The heated plate of a bench unit: 350 °C, 150 mm wafers on top, resist solvents, 1,000 a year. The finished unit allows it 1.5 kg. Datum: centre of the underside, z up; the working face is at z 20.

It sits in a steel box 167 mm square inside, with its rim at z 19, and must stay 2 mm clear of it when hot. Spills must drip clear of the plate's sides. Four pillars carry it at (±63, ±63), with M5 screws from below.

Heat comes from three bought cartridges, 7.94 x 100 mm, 200 W each, replaceable. Their leads go down 14 mm ceramic tubes at (−42, 60), (0, 60) and (42, 60), which end at z 2.

Also from below: a thermocouple at (−15, 12), M6 with a 3 x 15 mm probe; a cut-out with M3 screws at (25, −20) and (25, 4); an M4 earth screw at (−15, 37).

Aluminium spreads heat well and keeps the plate near 1.1 kg; steel of this volume would weigh 3.2 kg. Cast tooling plate stays flat when it is milled in two set-ups. The top gets a sprayed and baked ceramic coat; all below the lip stays bare.

The face is 160 mm square. Under a lip 4 mm thick the body is only 146 mm, so liquid drips off 7 mm out from it.

The cartridges lie at mid-height, with 6 mm of metal above and below. Their 8 mm bores run 123 mm in from one side, so they are gun-drilled and reamed. Each ends in a pocket 20 mm square and 15 deep that opens only downwards. The leads turn down there, and a dead heater is levered out from it. An M4 set screw grips each heater 6 mm from its lead end.

No threaded hole reaches the working face. The probe's well is 15.2 mm deep and ends 4.8 mm under the face.

The model, in CadQuery:

```python
"""Hot plate."""

import cadquery as cq

PLATE, PLATE_EDGE, PLATE_CORNER = 160, 0.5, 1
PLATE_T = 20
LIP_T, BODY, BODY_CORNER = 4, 146, 4  # under its drip lip the plate is bare and stands back from the steel box
PILLARS = [(x, y) for x in (-63, 63) for y in (-63, 63)]
HEATER_XS, HEATER_BORE, HEATER_L = (-42, 0, 42), 8, 100
POCKET_W, POCKET_H, POCKET_R = 20, 15, 4.5  # the heater leads turn down in pockets that open only downward
LEAD_Y = (HEATER_L + POCKET_W) / 2
POCKETS = [(x, LEAD_Y) for x in HEATER_XS]
SET_SCREWS = [(x, HEATER_L / 2 - 6) for x in HEATER_XS]  # on the heaters' cold ends; a mica sheet 3.5 mm below the plate keeps them in
PROBE_XY = (-15, 12)
PROBE_WELL = 3.1
WELL_L = 15.2
PLATE_EARTH = (-15, 37)
CUTOUT_XY, CUTOUT_PITCH = (25, -8), 24
CUTOUT_SCREWS = [(CUTOUT_XY[0], CUTOUT_XY[1] + s * CUTOUT_PITCH / 2) for s in (-1, 1)]
PITCH = {3: 0.5, 4: 0.7, 5: 0.8, 6: 1}
PLATE_THREADS = [  # size, thread depth, drilled depth, places
    (3, 7, 9, CUTOUT_SCREWS), (4, 8, 10, SET_SCREWS), (4, 10, 13, [PLATE_EARTH]), (5, 10, 13, PILLARS), (6, 9, 11, [PROBE_XY])]

body = cq.Workplane("XY").rect(BODY, BODY).extrude(PLATE_T - LIP_T).edges("|Z").fillet(BODY_CORNER)
lip = (
    cq.Workplane("XY", origin=(0, 0, PLATE_T - LIP_T))
    .rect(PLATE, PLATE)
    .extrude(LIP_T)
    .edges("|Z")
    .fillet(PLATE_CORNER)
    .faces(">Z")
    .edges()
    .chamfer(PLATE_EDGE)  # the flat top takes wafers to 150 mm (SEMI M1)
)
plate = body.union(lip)

pockets = (
    cq.Workplane("XY")
    .pushPoints(POCKETS)
    .rect(POCKET_W, POCKET_W)
    .extrude(POCKET_H)
    .edges("|Z")
    .fillet(POCKET_R)
)
plate = plate.cut(pockets)

bores = (
    cq.Workplane("XZ", origin=(0, LEAD_Y, PLATE_T / 2))
    .pushPoints([(x, 0) for x in HEATER_XS])
    .circle(HEATER_BORE / 2)  # a heater goes in leads first, and is levered out from its pocket
    .extrude(PLATE)
)
plate = plate.cut(bores)

for size, thread, drilled, places in PLATE_THREADS:
    holes = cq.Workplane("XY").pushPoints(places)
    plate = plate.cut(holes.circle(size / 2).extrude(thread))
    plate = plate.cut(holes.circle((size - PITCH[size]) / 2).extrude(drilled))

plate = plate.cut(cq.Workplane("XY").pushPoints([PROBE_XY]).circle(PROBE_WELL / 2).extrude(WELL_L))

result = plate
```
